- Shows from across a room whether a valve is open: plain red when shut, yellow with a line along the pipe when open.
- Datum: shaft axis at the switch box lid's top face, x along the pipe, z up.
- The shaft is 9.95 mm across and ends at z 23. Its top 8 mm has two flats, 6 mm apart, which lie along x when the valve is shut. It turns 90 degrees, and each end can be set 5 degrees further.
- A fixed shroud surrounds the indicator, with an inside radius of 23.3 mm about a centre at z 3. Its two windows face ±x and are at most 75 degrees wide; a crown covers the middle.
- The lid lifts off with shroud and indicator in it, and is lowered again without a view of the shaft's end.
- It sits under a clear, sealed dome, at 0 to 60 °C.
- Yearly need: 3,000.

A ball looks the same from every side, so the indicator is a hollow half ball on a short skirt. It is moulded in red ABS, which leaves only the open sign to print.

- **Size:** 22.5 mm radius about the shroud's own centre, for an even gap of 0.8 mm. The wall is 1.5 mm.
- **Socket:** it ends at z 23, so the shaft's end carries the indicator with its rim 1 mm off the lid. The upper 3.5 mm fits the flats with 0.1 mm a side. The lower 4 mm is a funnel, which finds the shaft as the lid comes down.
- **Flow line:** a groove 0.4 mm deep over the ball, at right angles to the flats. Shut, it lies across the pipe, hidden by the shroud; open, it lies along the pipe in both windows. It widens from 3.1 mm at the rim to nearly 4 at the top, so it leaves the mould.
- **Print:** the two quadrants that the groove crosses are yellow. At 90 degrees they overlap the windows by at least 7 a side, more than the 5 degrees of setting.

The model, in OpenSCAD:

```openscad
// Indicator. Shut, the windows show plain red; open, the printed quadrants and the flow line, which then lies along the pipe.
// Drawn shut, with z 0 at its rim, 1 mm above the lid's top face. LID_TOP and SHAFT_TOP are heights above the switch box's underside.

$fn = 96;
eps = 0.01;

LID_TOP = 47;
SHAFT_D = 9.95;
SHAFT_TOP = 70;
SHAFT_FLATS = [6, 8];
DOME_R = 27;
DOME_SKIRT = 3;
INDICATOR_R = 22.5;
INDICATOR_Z = LID_TOP + 1;
SHELL_WALL = 1.5;
// the indicator stays in the lid, and its funnelled socket slides onto the shaft's flats
DRIVE_DEPTH = 7.5;
DRIVE_FUNNEL = 4;
DRIVE_PLAY = 0.2;
FLOW_LINE = [3, 0.4];  // width, depth

skirt = DOME_SKIRT - 1;
top = SHAFT_TOP - INDICATOR_Z;
r = (SHAFT_D + DRIVE_PLAY) / 2;
mouth = top - DRIVE_DEPTH;
flat = (SHAFT_FLATS[0] + DRIVE_PLAY) / 2;

// A half ball on a short drafted skirt, which can run on below z = 0.
module shell(r, skirt, below = 0) {
    rim = [r * cos(3), r * sin(3)];
    rotate_extrude()
        polygon(concat(
            [[0, -below],
             [rim[0] + (skirt + rim[1] + below) * tan(3), -below]],
            [for (a = [3:3:90]) [r * cos(a), skirt + r * sin(a)]]
        ));
}

// The groove for the flow line, slightly wider towards the top.
module flow_line() {
    w = (FLOW_LINE[0] + 1) / 2;
    h = INDICATOR_R + DOME_SKIRT;
    foot = w - (h + eps) * tan(1);
    rotate([90, 0, 0])
        linear_extrude(2 * DOME_R, center = true)
            polygon([[-foot, -eps], [foot, -eps], [w, h], [-w, h]]);
}

// The hollow under the dome, around the drafted boss of the socket.
module cavity() {
    boss_r = r + SHELL_WALL;
    difference() {
        shell(INDICATOR_R - SHELL_WALL, skirt, eps);
        translate([0, 0, mouth])
            cylinder(h = DOME_R - mouth, r1 = boss_r, r2 = boss_r + (DOME_R - mouth) * tan(1));
    }
}

// The funnelled socket for the shaft and its two flats.
module socket() {
    side = [
        [flat, top],
        [flat + 0.04, mouth + DRIVE_FUNNEL],
        [r + 0.7, mouth],
        [r + 0.7, mouth - eps]
    ];
    intersection() {
        rotate_extrude()
            polygon([
                [0, top], [r, top], [r + 0.06, mouth + 1.5],
                [r + 0.8, mouth], [r + 0.8, mouth - eps], [0, mouth - eps]
            ]);
        rotate([90, 0, 90])
            linear_extrude(2 * SHAFT_D, center = true)
                polygon(concat(side, [for (i = [3:-1:0]) [-side[i][0], side[i][1]]]));
    }
}

difference() {
    union() {
        difference() {
            shell(INDICATOR_R, skirt);
            flow_line();
        }
        shell(INDICATOR_R - FLOW_LINE[1], skirt);
    }
    cavity();
    socket();
}
```
